The robot's last moving part: gear on one side, customer's tool on the other. z = 0 is the gear's output face.

- Gear: face 87 mm across, 66 mm register bore, eight M5 threads on a 76 mm circle at 15, 45, 135, 165, 195, 225, 315 and 345°, and a 5 mm dowel at 90°.
- Shaft seal 37 mm outside, 4 mm wide, from z = -3 to 1. The 30 mm shaft ends at z = 2.
- Cable liner: 22 mm, snaps over a land from z = 3 to 7; collar 28 mm across, 2 mm high.
- Tool: ISO 9409-1-63-4-M6 (80 mm spigot, 40 mm recess free for 6 mm, four M6 on 63 mm, 6 mm pin).
- A socket sits in that recess: flange 39 mm, body 18 mm, two M2.5 screws 34 mm apart. It stands 3.5 mm above its seat, the screws' heads 4 mm.
- A 4 mm gauge pin enters the rim at 0° and z = 5 to set zero.

Peak torque 200 N m, payload 20 kg. 400 a year.

Two bolt patterns of nearly the same size meet here, so the part has to be thick enough for one to pass the other. I turn it from C45 bar, 22 mm thick from gear face to tool face and 90 mm across. Steel gives the tool's M6 threads a long life; they are 14 mm deep.

The gear's M5 heads sink 13.5 mm into the face. Their pockets cut into the spigot's edge, which leaves it interrupted but still round. Eight screws at about 8 kN each hold 8 × 8,000 × 0.15 × 0.038 = 365 N m by friction, against 200 N m.

The tool's pattern is turned by 30°. Unturned, its pin would lie 6.5 mm from a gear screw's centre and run into the pocket. Turned, at least 3.4 mm of steel stays between the tool's holes and the pockets.

The recess is 10 mm deep, so 6 mm stays free above the heads of the socket's screws. That is just what the tool needs, so the recess must not come out shallower. Its M2.5 threads are only 5.2 mm deep, so their drills stay clear of the room round the shaft's end.

CAD program (CadQuery, mm):

```python
"""Tool flange. Here the gear's output face lies at z = 42, and z runs toward the tool."""

import math
import cadquery as cq

LEAD_IN = 0.5
EDGE_BREAK = 0.4  # on the cut edges that a hand meets
FIT = 0.04
SEAL_WIDTH = 4
DOWEL_SEAT = 4.98

# the gear's side
SPLINE, SPLINE_FACE, FLEX = 87, 42, 64
OUTPUT_CIRCLE, OUTPUT_AT, DOWEL_AT = 76, (15, 45, 135, 165, 195, 225, 315, 345), 90
OUTPUT_CLEAR, OUTPUT_HEAD = 5.5, 8.5  # M5
SHAFT, SEAL, LINER = 30, 37, 22
OUTPUT = SPLINE_FACE + 7

# bolt circle, pin hole, spigot and recess of ISO 9409-1-63-4-M6
THICK, CIRCLE, SCREW, SPIGOT, RECESS, REGISTER = 22, 63, 6, 80, 40, 6
PIN, DEEP, HOLES, PIN_AT, TURN = 6, 12, (0, 90, 180, 270), 45, 30

SOCKET_SUNK, SOCKET_SCREWS, SOCKET_THREAD = 10, 34, 5.2  # on the floor of the recess, below a tool's spigot
MARK_PIN, MARK_DEEP = 4, 4

TOOL_FACE = SPLINE_FACE + THICK
TOOL_SCREW_SEAT, SOCKET_SEAT = SPLINE_FACE + 8.5, TOOL_FACE - SOCKET_SUNK


def on_circle(diameter, angles):
    return [(diameter / 2 * math.cos(math.radians(a)), diameter / 2 * math.sin(math.radians(a))) for a in angles]


def chamfered(points):
    """A profile of (r, z) in which a third number is a chamfer on that corner."""
    out = []
    for before, (r, z, *edge), after in zip(points[-1:] + points[:-1], points, points[1:] + points[:1]):
        here = cq.Vector(r, z)
        cut = [here + (cq.Vector(*other[:2]) - here).normalized() * edge[0] for other in (before, after)] if edge else [here]
        out += [(p.x, p.y) for p in cut]
    return out


def blind_hole(d, depth, core, more):
    """A blind hole down from the origin, drilled deeper than its thread or ream; it ends in the drill's point."""
    return (
        cq.Workplane("XZ")
        .polyline([(0, 0.5), (d / 2, 0.5), (d / 2, -depth), (core / 2, -depth),
                   (core / 2, -depth - more), (0, -depth - more - 0.3 * core)])
        .close()
        .revolve(360, (0, 0), (0, 1))
    )


rim, step, collar = SPLINE / 2 + 1.5, TOOL_FACE - REGISTER, LINER / 2 + 3.2
register = FLEX / 2 + 1 - FIT / 2
profile = [
    # the side toward the gear: the seal's pocket and the spigot in the gear's register bore
    (LINER / 2, SPLINE_FACE + 3, 0.1),
    (SHAFT / 2 + 1, SPLINE_FACE + 3),
    (SHAFT / 2 + 1, SPLINE_FACE + 1),
    (SEAL / 2, SPLINE_FACE + 1),
    (SEAL / 2, SPLINE_FACE + 1 - SEAL_WIDTH, LEAD_IN),
    (register, SPLINE_FACE - 3, LEAD_IN),
    (register, SPLINE_FACE),
    # the rim and the side toward the tool
    (rim, SPLINE_FACE, LEAD_IN),
    (rim, step, LEAD_IN),
    (SPIGOT / 2, step),
    (SPIGOT / 2, TOOL_FACE, LEAD_IN),
    (RECESS / 2, TOOL_FACE, LEAD_IN),
    (RECESS / 2, SOCKET_SEAT),
    (collar, SOCKET_SEAT, 0.3),
    (collar, OUTPUT),
    (LINER / 2, OUTPUT, LEAD_IN),
]
body = cq.Workplane("XZ").polyline(chamfered(profile)).close().revolve(360, (0, 0), (0, 1))

# output screws and dowel, with their heads sunk from the tool's side
tool_face = cq.Workplane("XY", origin=(0, 0, TOOL_FACE))
body = (
    body.copyWorkplane(tool_face)
    .pushPoints(on_circle(OUTPUT_CIRCLE, OUTPUT_AT))
    .cboreHole(OUTPUT_CLEAR, OUTPUT_HEAD + 1, TOOL_FACE - TOOL_SCREW_SEAT)
)
body = (
    body.copyWorkplane(tool_face)
    .pushPoints(on_circle(OUTPUT_CIRCLE, [DOWEL_AT]))
    .cboreHole(DOWEL_SEAT, OUTPUT_HEAD + 1, TOOL_FACE - TOOL_SCREW_SEAT)
)

# the tool's threads and pin hole
tool_thread = blind_hole(SCREW, DEEP + 2, 5, 2 + SCREW / 4)
for x, y in on_circle(CIRCLE, [t + TURN for t in HOLES]):
    body = body.cut(tool_thread.translate((x, y, TOOL_FACE)))
pin_hole = blind_hole(PIN, DEEP, PIN - 0.2, 1)
for x, y in on_circle(CIRCLE, [PIN_AT + TURN]):
    body = body.cut(pin_hole.translate((x, y, TOOL_FACE)))

# M2.5 threads for the user's socket
socket_thread = blind_hole(2.5, SOCKET_THREAD, 2.05, 2 + 2.5 / 4)
for x, y in on_circle(SOCKET_SCREWS, (0, 180)):
    body = body.cut(socket_thread.translate((x, y, SOCKET_SEAT)))

# countersunk gauge hole for the mark, in the rim
mark_z = SPLINE_FACE + 5
mark = (
    cq.Workplane("XZ", origin=(rim, 0, mark_z))
    .polyline([(0.5, 0), (0.5, MARK_PIN / 2 + EDGE_BREAK + 0.5), (-EDGE_BREAK, MARK_PIN / 2),
               (-MARK_DEEP, MARK_PIN / 2), (-MARK_DEEP - 0.3 * MARK_PIN, 0)])
    .close()
    .revolve(360, (0, 0), (1, 0))
)

result = body.cut(mark)
```
